Heights are from the top face of the lower link's upper lug.
- The pin is the upright hinge between two links of a lifting arm. The lower link hangs from the upper one.
- Lower link: two 8 mm lugs, from 0 to −8 with a 20 mm bore, and from −54 to −62 with a 16 mm bore. The pin stays fixed in these.
- Upper link: two polymer bushes of 20 mm bore, at 4.5 to 11.5 and 58.5 to 65.5. They turn on the pin.
- Between the links: a thrust washer round the pin, from 0 to 1.5. The upper link's lower lug starts at 2, which leaves 0.5 mm of end play.
- Above the upper bush come a 3 mm washer and an M12 lock nut, 14.4 mm high. Tightening the nut must not squeeze the joint.
- Below the lower lug, an M8 × 25 screw with a 4 mm washer holds the pin.
- Load: 160 N·m of bending and 310 N hanging.
- Swung by hand, indoors, 40 a year.

Bending sets the material. At 160 N·m a 20 mm pin sees 160,000 / 785 = 204 MPa, so it is turned from quenched and tempered 42CrMo4. The journal is ground to 19.96 mm, to run in the bushes and slide into the upper lug.

At −54 the pin steps down to a 16 mm spigot. The step sits on the lower lug, and the spigot ends 0.5 mm short of the lug's underside, so the M8 screw clamps the lug and not the pin's end. Its thread starts 5 mm deep behind a 9 mm counterbore. The screw can then stretch over 4 + 0.5 + 5 = 9.5 mm, and keeps its preload better than a short one.

At 65.5 a shoulder stops the washer level with the bush's flange. The nut locks hard against that shoulder, and the joint stays free.

The part in build123d (millimetres):

```python
"""Elbow pin."""

from typing import NamedTuple
from build123d import *

PLATE_T = 8  # thickness of the lugs
PIN_D = 20
PIN_PLAY = 0.04
PIN_THREAD = 19
SPIGOT_D = 16
THRUST_T = 1.5
END_PLAY = 0.5  # more than the welded lugs stray
ELBOW_CLEAR = 9
ELBOW_CLEAR_L = 5
LUG_SEAT = 23  # from the middle of a link to the inner faces of its lugs
LUG_TOP = LUG_SEAT + PLATE_T
PIN_SHOULDER = 2 * THRUST_T + 2 * LUG_TOP  # above the face that carries the thrust washer
Z = Vector(0, 0, 1)
PITCH = {3: 0.5, 4: 0.7, 5: 0.8, 6: 1, 8: 1.25, 10: 1.5, 20: 1.5}
CUT = Mode.SUBTRACT


class Drilling(NamedTuple):
    """A hole from its mouth inward. kind: drilled, reamed or tapped. sink: how deep a screw's head lies in a counterbore."""

    at: tuple
    along: Vector
    d: float
    depth: float
    kind: str = "drilled"
    through: bool = True
    counterbore: float = 0
    sink: float = 0
    countersink: float = 0

    @property
    def core(self):
        """Diameter and depth of the drill under a thread."""
        return round(self.d - PITCH[self.d], 1), self.depth + (0 if self.through else 3 * PITCH[self.d])

    @property
    def seat(self):
        """Where its screw stands."""
        return Plane(Vector(self.at) + self.along * self.sink, z_dir=-self.along).location


ELBOW_THREAD = Drilling((0, 0, 0.5 - 2 * LUG_TOP), Z, 8, ELBOW_CLEAR_L + 18, "tapped", through=False, counterbore=ELBOW_CLEAR, sink=ELBOW_CLEAR_L)
JOURNAL = PIN_D - PIN_PLAY


def pin_top(shoulder):
    """The journal's end, a relief, and M12 for the lock nut."""
    end = shoulder + PIN_THREAD
    return [(JOURNAL, shoulder - 1), (JOURNAL - 1, shoulder), (9.5, shoulder), (9.5, shoulder + 3), (12, shoulder + 3), (12, end - 1.2), (9.6, end)]


ELBOW_PIN_OUTLINE = [(SPIGOT_D - 1, 0.5 - 2 * LUG_TOP), (SPIGOT_D - PIN_PLAY, 1 - 2 * LUG_TOP), (SPIGOT_D - PIN_PLAY, PLATE_T - 2 * LUG_TOP), (JOURNAL - 0.6, PLATE_T - 2 * LUG_TOP), (JOURNAL, PLATE_T + 0.3 - 2 * LUG_TOP), *pin_top(PIN_SHOULDER + END_PLAY)]


def drill(*holes):
    cutters = []
    for h in holes:
        mouth = Plane(h.at, z_dir=h.along)
        cutters.append(Solid.make_cylinder(h.d / 2, h.depth, mouth))
        if h.kind == "tapped" and not h.through:
            cutters.append(Solid.make_cylinder(h.core[0] / 2, h.core[1], mouth))
        if h.counterbore:
            cutters.append(Solid.make_cylinder(h.counterbore / 2, h.sink, mouth))
        if h.countersink:
            cutters.append(Solid.make_cone(h.countersink / 2, h.d / 2, (h.countersink - h.d) / 2, mouth))
    add(cutters, mode=CUT)


def figure(points, plane=Plane.XY):
    """A sketch through points (x, y), or (x, y, radius) at a round corner."""
    with BuildSketch() as sketch:
        with BuildLine():
            Polyline(*[p[:2] for p in points], close=True)
        make_face()
        for radius in sorted({p[2] for p in points if len(p) > 2}):
            wanted = [Vector(p[:2]) for p in points if p[2:] == (radius,)]
            fillet([v for v in sketch.vertices() if any((Vector(v) - w).length < 1e-6 for w in wanted)], radius)
    return plane * sketch.sketch


def turn(outline, inside=None, mode=Mode.ADD):
    """Revolves an outline about z. inside: a bore's diameter, or its own outline."""
    if not isinstance(inside, list):
        inside = [(inside or 0, outline[0][1]), (inside or 0, outline[-1][1])]
    points = dict.fromkeys((d / 2, z) for d, z in outline + inside[::-1])
    revolve(figure(list(points), Plane.XZ), Axis.Z, mode=mode)


with BuildPart() as pin:
    turn(ELBOW_PIN_OUTLINE)
    drill(ELBOW_THREAD)

result = pin.part
```
